Fragile goods of up to 1 kg, 20 to 80 mm wide, are picked up between two fingers. Design the finger, for 200 a year; hard tooling of this size is available.

Sizes are from the middle of the groove in the carrier's underside, which is 43 mm from the gripper's centre line when open:
- The carrier has an undercut groove across it, 18.3 mm wide at the mouth, 22.3 at the bottom and 4.15 deep. A 2.9 mm tapping screw comes down through it, 7 mm outboard, and reaches 4 mm below the underside.
- The carrier is 22 mm wide. It turns 36° inward about a point 25 up and 3 inboard, after which the tips must meet.
- The tips reach at least 70 mm down and stand at least 100 mm apart when open.
- A soft pad, 3 mm thick, will be moulded onto the gripping side.
- Force at the tip: 17 N, 25 at most. The finger should give way to the goods' shape.

A solid rubber finger bends away from what it presses on. Two thin walls that meet at the tip, joined by cross ribs, do the opposite: where the goods push the inner wall in, the ribs carry the outer wall along and the tip curls round them.

So the finger is a slim wedge of TPU, 28 mm deep at the root, 5 at the tip and 75 long. Walls and ribs are 2 mm thick at mid-width, with ribs every 8.5 mm. The last 20 mm are solid, for picking up small things. The tip leans 18 mm outward, which leaves 117 mm between the bare tips when open.

Every window runs straight through the 20 mm width, so a mould of two halves forms them without slides. The screw's hole runs across that pull and is drilled afterwards. TPU clings to its cores, and without draft the finger would drag on them over the whole 10 mm of each half. So the windows widen by 1° from mid-width to each side. That thins the walls to 1.8 mm and the ribs to 1.65 at the finger's sides.

On top, a 4 mm dovetail tongue slides into the carrier and takes the pull. The screw only keeps it from sliding out. Its 2.3 mm hole ends inside a solid root of 6 mm.

The part in build123d (millimetres):

```python
"""Finger. A fin ray: two walls joined by ribs, so that it curls round what it presses on.

x = 0 is the gripper's centre line, and the carrier's underside lies at z = -130; the middle of its groove is at x = 43.
"""

from build123d import *

LEAD_IN = 0.5
FINGER_W = 20
FINGER_WALL = 2
FINGER_RIBS = 6
FINGER_DRAFT = 1  # of the windows, in degrees, from mid-width to each side
FINGER_ROOT = (29, 57)
FINGER_Z = -130
FINGER_TIP = (61, -205)
FINGER_SCREW_X, FINGER_CORE_HOLE, FINGER_CORE_DEPTH = 50, 2.3, 8.5
DOWN = (Align.CENTER, Align.CENTER, Align.MAX)


def drilled(places, d, depth):
    with Locations(*places), Locations((0, 0, LEAD_IN)):
        Cylinder(d / 2, depth + LEAD_IN, align=DOWN, mode=Mode.SUBTRACT)


def dovetail(play=0.0):
    """The tongue on a finger's root, in x and z."""
    middle = sum(FINGER_ROOT) / 2
    return [(middle + side * (half + play), FINGER_Z + rise) for side, half, rise in ((-1, 9, 0), (1, 9, 0), (1, 11, 4 + play), (-1, 11, 4 + play))]


def finger_outline(grow=0.0):
    (x0, x1), (tx, tz) = FINGER_ROOT, FINGER_TIP
    with BuildSketch(Plane.XZ) as outline:
        Polygon((x0, FINGER_Z), (x1, FINGER_Z), (tx + 2.5, tz), (tx - 2.5, tz), align=None)
        if grow:
            offset(amount=grow)
    return outline.sketch


root, pitch = 6, 8.5
with BuildPart() as part:
    extrude(finger_outline(), FINGER_W / 2, both=True)
    with BuildSketch(Plane.XZ):
        Polygon(*dovetail(), align=None)
    extrude(amount=FINGER_W / 2, both=True)
    with BuildPart(mode=Mode.SUBTRACT):  # the windows, widest at the finger's sides
        extrude(finger_outline(-FINGER_WALL), FINGER_W / 2, both=True, taper=-FINGER_DRAFT)
        with BuildSketch(Plane.XZ):  # root, ribs and tip stay solid
            with Locations((FINGER_ROOT[1], FINGER_Z)):
                Rectangle(80, root, align=(Align.CENTER, Align.MAX))
            with Locations(*((FINGER_ROOT[1], FINGER_Z - root - (k + 1) * pitch) for k in range(FINGER_RIBS))):
                Rectangle(80, FINGER_WALL, align=(Align.CENTER, Align.MIN))
            with Locations((FINGER_ROOT[1], FINGER_Z - root - FINGER_RIBS * pitch)):
                Rectangle(80, 30, align=(Align.CENTER, Align.MAX))
        extrude(amount=FINGER_W / 2, both=True, taper=FINGER_DRAFT, mode=Mode.SUBTRACT)
    drilled([(FINGER_SCREW_X, 0, FINGER_Z + 4)], FINGER_CORE_HOLE, FINGER_CORE_DEPTH)

result = part.part
```
